A circular saw trims wooden panels under a dust hood. Needed is the hood's side wall over the panel.

- Datum: the blade's axis and its middle plane. The blade is 400 mm across.
- The wall closes a round steel rim, 450 mm across outside, whose edge lies 39 mm from the middle plane. The rim is open below and ends 66 mm under the axis. Wall and rim are welded.
- The blade's screw head reaches 30 mm from the middle plane.
- Hold-down wheels run past, 59 mm from that plane.
- Panels pass with their top 85 mm or more below the axis.
- Chips strike the wall, and extraction draws on the hood.
- Number a year: 12.

A flat disc with its lower part cut off closes the rim. It needs no hole, because the screw head ends 9 mm before it.

I laser-cut it from 3.04 mm S235 sheet. The wall then ends 42 mm from the blade's middle plane and leaves 17 mm to the hold-down wheels.

The disc is 462 mm across, so it stands 6 mm out round the rim and gives a ledge for a fillet weld. The straight lower edge lies 70 mm below the axis. That covers the rim's ends by 4 mm and still leaves 15 mm over the thickest panel.

The shape is symmetrical, so the same piece serves a left or a right hood.

The model, in CadQuery:

```python
"""Hood inner side."""

import cadquery as cq

SHEET = 3.04
ARBOR = (-1770, 1170)
SAW_SHELF_Z = 1100
HOOD_R = 225


def hood_side():
    """Its sketch is about the blade's axis, y up; z = 0 is the face away from the blade, 42 mm from the blade's middle plane."""
    shelf = SAW_SHELF_Z - ARBOR[1]
    below_shelf = (
        cq.Workplane("XY")
        .center(0, (shelf - 300) / 2)
        .rect(600, shelf + 300)
        .extrude(2 * SHEET, both=True)
    )
    return cq.Workplane("XY").circle(HOOD_R + 6).extrude(SHEET).cut(below_shelf)


result = hood_side()
```
